This shaft carries a motor's turning along the inside of a robot's aluminium forearm to the wrist. It joins two stubs with outside splines: module 0.5, 47 teeth, 20°, profile shift +0.4, 24.9 mm over the tips and 18 mm long. The far ends of the two splines are 669 mm apart. Ahead of each spline stands a pilot, 22.55 mm across and 10 mm long. Near the rear stub the shaft passes a 30 mm bore. A thinner shaft turns inside it and is steadied against its inner wall about 250 mm from the rear end. It runs at up to 3,700 rpm with 14 N m at most. Warmth can move the stubs apart by 0.3 mm more than steel grows. The wrist is fitted blind, from the front. 1,200 a year.

The pilots and the 30 mm bore leave little choice: 28 mm outside clears the bore by 1 mm a side, and 23 mm inside lets the pilots enter. Drawn S355 tube comes close to that, so each piece is sawn to 669 mm, countersunk, grooved and broached at both ends. Without the grooves the broach would have no room to run out: the splines would end blind where the bore is still 23 mm, and the chips would stay hanging there. So each end has a groove 25.5 mm across, from 15 to 18.5 mm deep, turned ahead of the broaching. A rotary broach, which cuts with its front edge alone, stops in it; a long one couldn't go on into the 23 mm bore. That leaves 13 mm of full teeth behind the mouth, and a wall of 1.25 mm at the groove, where 14 N m gives about 10 MPa.

Strength is no issue. At the splines the wall is 1.45 mm, and 14 N m gives about 9 MPa. Speed matters more: with E = 210 GPa the tube alone first whirls near 9,900 rpm. The inner shaft that it steadies lowers this, but there is room above 3,700.

With their grooves, the blind ends lie 18.5 mm deep for 18 mm teeth. That gives 0.5 mm of float at each end, for cold and for errors of length. The 0.3 mm of growth draws the stubs apart, away from the blind ends. Even with the tube hard against one stub, the other's teeth then stand only 0.8 mm out of it. A 45° mouth, 26.5 mm wide, catches the pilot when nobody can see it.

The part in CadQuery (millimetres):

```python
"""Bend tube."""

import math
import cadquery as cq

FOREARM = 1025


def polar(radius, angle, centre=(0, 0)):
    return centre[0] + radius * math.cos(math.radians(angle)), centre[1] + radius * math.sin(math.radians(angle))


def spaced(count, first=0):
    return [first + 360 * k / count for k in range(count)]


BEND_SPLINE = (0.5, 47)
SPLINE_SHIFT = 0.4
SPLINE_PLAY = 0.02
SPLINE_CIRCLES = {"neck": -1.9, "root": -1.7, "bore": -1, "pitch": 0, "flank": 1.4, "tip": 2.8, "broach": 3.2}  # diameters, in modules over the pitch circle
BEND_TUBE = {"d": 28, "spline": BEND_SPLINE, "teeth": 18, "mouth": 26.5}
TUBE_FLOAT = 0.5
TUBE_GROOVE = (25.5, 3.5)  # at the blind end of each spline, for the broach to run out: diameter, width
BEND_TUBE_S = 275
BEND_TUBE_X = 81
BEND_TUBE_L = FOREARM - BEND_TUBE_X - BEND_TUBE_S


def spline_d(spline, circle):
    return round(spline[0] * (spline[1] + SPLINE_CIRCLES[circle]), 2)


def spline_flanks(spline, play=0):
    """Points on each flank of a spline, in order round it: the broach's section. A stub has a gap at angle 0, and this tube a tooth."""
    (module, teeth), pressure = spline, math.radians(20)
    pitch, half = module * teeth / 2, module * (math.pi / 4 - SPLINE_SHIFT * math.tan(pressure)) - play / 2
    flank = []
    for r in (spline_d(spline, circle) / 2 for circle in ("root", "bore", "pitch", "flank", "broach")):
        roll = math.acos(min(pitch * math.cos(pressure) / r, 1))
        flank.append((r, math.degrees(half / pitch + math.tan(roll) - roll - math.tan(pressure) + pressure)))
    return [[polar(r, turn + side * a) for r, a in flank[::side]] for turn in spaced(teeth) for side in (-1, 1)]


def splined(flanks, length):
    section = cq.Workplane("XY").moveTo(*flanks[0][0])
    for flank, following in zip(flanks, flanks[1:] + flanks[:1]):
        section = section.spline(flank[1:], includeCurrent=True).lineTo(*following[0])
    return section.close().extrude(length)


tube = BEND_TUBE
length = BEND_TUBE_L

deep = tube["teeth"] + TUBE_FLOAT
groove, width = TUBE_GROOVE

mouth = (
    cq.Workplane("XZ")
    .polyline([(0, 0), (tube["mouth"] / 2, 0), (0, tube["mouth"] / 2)])
    .close()
    .revolve(360, (0, 0), (0, 1))
)
runout = cq.Workplane("XY").workplane(offset=deep - width).circle(groove / 2).extrude(width)
broach = splined(spline_flanks(tube["spline"], SPLINE_PLAY), deep - width / 2)  # the broach stops in the groove

shaft = cq.Workplane("XY").circle(tube["d"] / 2).circle(spline_d(tube["spline"], "bore") / 2).extrude(length)
for tool in (mouth, runout, broach):
    shaft = shaft.cut(tool)
    shaft = shaft.cut(tool.rotate((0, 0, 0), (1, 0, 0), 180).translate((0, 0, length)))

result = shaft
```
